- Removable cover on the sloping front of a serving robot, over the opening to its controller. Guests see it first.
- Datum: centre of the sensor's hole in the body's front, which leans back 20°; mm.
- The deck's trough, 168 wide, meets this front 48 above the datum, rises at 14° and runs back to about 165. The opening is 132 wide, from 41 to 146 behind the datum, with a round rear edge in 3 mm sheet. A wall 10 high and 5 wide surrounds it.
- The body's skirt starts 113 below. It stands 6 forward of the front there, and its upper edge is rounded to a radius of 13, so it falls away under the panel.
- Sensor: head 76 x 48 x 10, its back 3.5 off the body; two M4 screws at ±30 across; foam seal 47 in diameter.
- Soup gets spilt here and must run off.
- Opened for service with hand tools. 60 a year.

This needs a smooth outside, a hook and a sensor pocket in one thin piece, 60 times a year. A mould would not pay, so it is sintered in PA12 with a 2 mm wall, then filled and painted.

The panel is 158 wide and stands 19 above the trough's floor, so it clears the 10 mm wall. Its edge follows the body with 0.1 of room.

No screw of its own shows. A tongue 20 wide slides under the opening's rear edge. In front, the sensor's two screws pass through lands 3.4 thick that lie between its head and the body. With the sensor off, the panel slides forward and lifts away.

The pocket leaves 0.4 round the sensor's head. Between the lands it is cut right through, which makes room for the seal and a way for liquid. The panel is open at the bottom, so what creeps in runs out.

The model, in CadQuery:

```python
"""Nose panel. A cover: its tongue slides under the deck, and the obstacle sensor's two screws hold its front. It is open below, and drains.

Drawn in the robot's coordinates: z is up from the floor, the front faces -y, and the datum, the centre of the sensor's hole, lies at (0, -295.8, 201).
The result is then tilted 45 degrees about x for the printer, which puts the datum at (0, -45.8, 47.3)."""

import math
import cadquery as cq

WALL = 3  # formed shells
THIN = 2  # the panel's wall
BOND = 0.1  # room between panel and body
BASE_FRONT = -346
SKIRT_LOW = 30
SKIRT_TOP = 88
SKIRT_DRAFT = 3
LEDGE = 6  # the wedge stands this far inside the skirt
NOSE_LEAN, SLOPE = 20, 14  # SLOPE: of the deck
DECK_HEIGHT = 331  # at y = 0
NOSE_ROUND = 32
TROUGH_DEPTH, TROUGH_END = 12, -138  # the deck dips round the nose panel; TROUGH_END: of its floor, along the deck
TROUGH_LEAN, TROUGH_ROUND = 60, 15  # its banks, and their blend into the floor
PANEL_HALF, PANEL_RISE, PANEL_START = 79, 19, -130  # nose panel
WINDOW, WINDOW_Z = (76, 48), 201  # the obstacle sensor's own black front
TONGUE = (20, 4, 8)
TONGUE_Y = -160
NOSE_SCREW_PITCH = 60
GASKET_D = 47
FOAM_GAP = 3.5


def tan(angle):
    return math.tan(math.radians(angle))


def cos(angle):
    return math.cos(math.radians(angle))


def sin(angle):
    return math.sin(math.radians(angle))


TROUGH = cq.Plane((0, TROUGH_DEPTH * sin(SLOPE), DECK_HEIGHT - TROUGH_DEPTH * cos(SLOPE)), (1, 0, 0), (0, -sin(SLOPE), cos(SLOPE)))
NOSE = cq.Plane(
    (0, BASE_FRONT + (SKIRT_TOP - SKIRT_LOW) * tan(SKIRT_DRAFT) + LEDGE + (WINDOW_Z - SKIRT_TOP) * tan(NOSE_LEAN), WINDOW_Z),
    (1, 0, 0),
    (0, -cos(NOSE_LEAN), sin(NOSE_LEAN)),
)
WINDOW_FACE = cq.Plane(NOSE.toWorldCoords((0, -1, 13)), (1, 0, 0), (0, -cos(NOSE_LEAN - 3.5), sin(NOSE_LEAN - 3.5)))  # the nose panel thins toward the skirt


def hook(frame, y, size, top, gap):
    """A stem that hangs from top on frame, with a toe toward +y whose upper face lies gap under frame; the toe has a lead-in."""
    width, stem, toe = size
    side = cq.Plane(frame.toWorldCoords((0, y, 0)), frame.yDir, frame.xDir)
    return (
        cq.Workplane(side)
        .polyline([(-stem, top), (-stem, -gap - 3), (toe, -gap - 3), (toe, -gap - 1), (toe - 3, -gap), (0, -gap), (0, top)])
        .close()
        .extrude(width / 2, both=True)
    )


def front_line(nose, out, deck, low):
    """The front from the side, as (y, z) at its foot and at its top: out and deck say how far it stands out from nose and from the deck."""
    at = nose.toWorldCoords((0, 0, out))
    lean = -nose.zDir.z / nose.zDir.y
    height = DECK_HEIGHT + deck / cos(SLOPE)
    y = (at.y + (height - at.z) * lean) / (1 - lean * tan(SLOPE))
    return [(at.y + (low - at.z) * lean, low), (y, height + y * tan(SLOPE))]


def wedge():
    """The base behind the panel, BOND over its outside: its front, and the floor and end of its trough."""
    low = SKIRT_TOP - 9
    foot, brow = front_line(NOSE, BOND, BOND - TROUGH_DEPTH, low)
    end = TROUGH_END - BOND * tan(45 - TROUGH_LEAN / 2)
    floor_end = TROUGH.toWorldCoords((0, end, BOND))
    bank_top = TROUGH.toWorldCoords((0, end + TROUGH_DEPTH * tan(TROUGH_LEAN), BOND + TROUGH_DEPTH))
    return (
        cq.Workplane("YZ")
        .polyline([foot, brow, (floor_end.y, floor_end.z), (bank_top.y, bank_top.z), (bank_top.y, low)])
        .close()
        .extrude(PANEL_HALF + 10, both=True)
        .edges(cq.selectors.NearestToPointSelector((0, *brow)))
        .fillet(NOSE_ROUND + BOND)
        .edges(cq.selectors.NearestToPointSelector(floor_end.toTuple()))
        .fillet(TROUGH_ROUND - BOND)
    )


def nose_ridge(inset):
    """A raised panel that follows the front and the deck, with a round end on the deck."""
    low = SKIRT_TOP - 1
    deck = PANEL_RISE - TROUGH_DEPTH - inset
    outline = (
        cq.Workplane("XY")
        .center(0, PANEL_START - inset - 300)
        .slot2D(600, 2 * (PANEL_HALF - inset), 90)
        .extrude(500)
    )
    return (
        cq.Workplane("YZ")
        .polyline([*front_line(WINDOW_FACE, -inset, deck, low), (0, DECK_HEIGHT + deck / cos(SLOPE)), (0, low)])
        .close()
        .extrude(150, both=True)
        .intersect(outline)
        .edges("|X")
        .edges(">Z")
        .fillet(62 - inset)
        .edges("not(|X or |Z or <Z)")
        .fillet(17 - inset)
    )


def rounded(width, height, radius):
    return cq.Sketch().rect(width, height).vertices().fillet(radius)


NOSE_SCREWS = [(-NOSE_SCREW_PITCH / 2, 0), (NOSE_SCREW_PITCH / 2, 0)]

# pocket for the sensor
pocket = cq.Workplane(WINDOW_FACE).workplane(offset=-1).placeSketch(rounded(WINDOW[0] + 6, WINDOW[1] + 6, 5)).extrude(-15)

# FOAM_GAP: to the back of the sensor's head
window = cq.Workplane(NOSE).workplane(offset=FOAM_GAP).placeSketch(rounded(WINDOW[0] + 0.8, WINDOW[1] + 0.8, 3.4)).extrude(20)

# room for the gasket, and a way for liquid past it
gasket = cq.Workplane(NOSE).workplane(offset=FOAM_GAP + 1).rect(GASKET_D + 2, WINDOW[1] + 12).extrude(-10)

screws = cq.Workplane(NOSE).workplane(offset=-5).pushPoints(NOSE_SCREWS).circle(4.5 / 2).extrude(20)

panel = (
    nose_ridge(0)
    .cut(nose_ridge(THIN))
    .union(pocket)
    .cut(window)
    .cut(gasket)
    .cut(screws)
    .cut(wedge())
    .union(hook(TROUGH, TONGUE_Y, TONGUE, PANEL_RISE - 1, WALL + 0.2))
)

# lays the panel flat in the printer
result = panel.translate((0, 230, -200)).rotate((0, 0, 0), (1, 0, 0), -45)
```
